Design the cover that carries and protects a camera gimbal's control board on a drone. It sits on a 2 mm plate that floats on soft dampers.

- Datum: the plate's upper face at the gimbal's vertical axis; x toward the tail, y across.
- The plate has M2 threads at x = ±25, y = 0.
- The board is 39 x 44 x 1.6 mm, 44 across, with its corners rounded to 3 mm and 2.2 mm holes at x = ±16.5, y = ±19. Its upper face lies 13 mm up, and its parts and plugs face down.
- Leads rise through the plate and need the space under the board for spare loops. The box must lift off before they are unplugged.
- A flat plug, about 16 x 4 mm, enters under the board from the tail side, centred 10.1 mm up.
- Fixed brackets stand at y = ±26; the plate can sway 1.5 mm.
- Drizzle, -20 to +45 C, 200 a year.

Since the box must lift off with the board while the leads stay connected, it is a hood open below, with the board hung from its roof.

It is printed in PA12 powder. At 200 a year that needs no tool, and the inner posts need neither draft nor supports.

Outside it is 43 x 48 mm and 17.5 mm high. The 48 mm leaves 2 mm to each bracket, more than the 1.5 mm sway. Walls of 1.5 mm leave a 40 x 45 mm cavity, 0.5 mm clear round the board.

Four posts, 4.6 mm across, come down 3 mm from the roof to the board's upper face. Their 1.3 mm pilot holes are 3.7 mm deep and stop 0.8 mm short of the outside, so no water gets in there.

Two ears, 3 mm thick, take the M2 screws outside the walls. A 17 x 4.5 mm window in the tail wall lets the plug through, but as drawn the plug does not pass under the board: centred 10.1 mm up it reaches 12.1 mm, and the board's underside is at 11.4 mm. The window and the plug's socket on the board must come down 1.1 mm, to a centre 9 mm up; the plug then reaches 11 mm.

The part in build123d (millimetres):

```python
"""Control box."""

from build123d import *

M2_CLEAR = 2.4
BOX_L, BOX_W, BOX_H, BOX_WALL, BOX_EAR, BOX_EAR_T = 43, 48, 17.5, 1.5, 25, 3
BOARD_T = 1.6
CONTROL_Z = 11.4
CONTROL_HOLES = [(i * 16.5, j * 19) for i in (-1, 1) for j in (-1, 1)]
UP = (Align.CENTER, Align.CENTER, Align.MIN)
CUT = Mode.SUBTRACT

with BuildPart() as box:
    with BuildSketch():
        RectangleRounded(BOX_L, BOX_W, 4.5)
    extrude(amount=BOX_H)
    fillet(box.edges().group_by(Axis.Z)[-1], 1.2)
    with BuildSketch():
        SlotCenterToCenter(2 * BOX_EAR, 7)
        with GridLocations(2 * BOX_EAR, 0, 2, 1):
            Circle(M2_CLEAR / 2, mode=CUT)
    extrude(amount=BOX_EAR_T)
    with BuildSketch():
        RectangleRounded(BOX_L - 2 * BOX_WALL, BOX_W - 2 * BOX_WALL, 4.5 - BOX_WALL)
    extrude(amount=BOX_H - BOX_WALL, mode=CUT)
    with BuildSketch(Plane.XY.offset(CONTROL_Z + BOARD_T)):
        with Locations(CONTROL_HOLES):
            Circle(2.3)
            Circle(0.65, mode=CUT)
    extrude(amount=BOX_H - BOX_WALL - CONTROL_Z - BOARD_T)
    with Locations([(x, y, CONTROL_Z + BOARD_T) for x, y in CONTROL_HOLES]):
        Cylinder(0.65, 3.7, align=UP, mode=CUT)
    with BuildSketch(Plane.YZ.offset(BOX_L / 2)):  # the lead's plug
        with Locations((0, CONTROL_Z - 1.3)):
            RectangleRounded(17, 4.5, 1)
    extrude(amount=-BOX_WALL, mode=CUT)

result = box.part
```
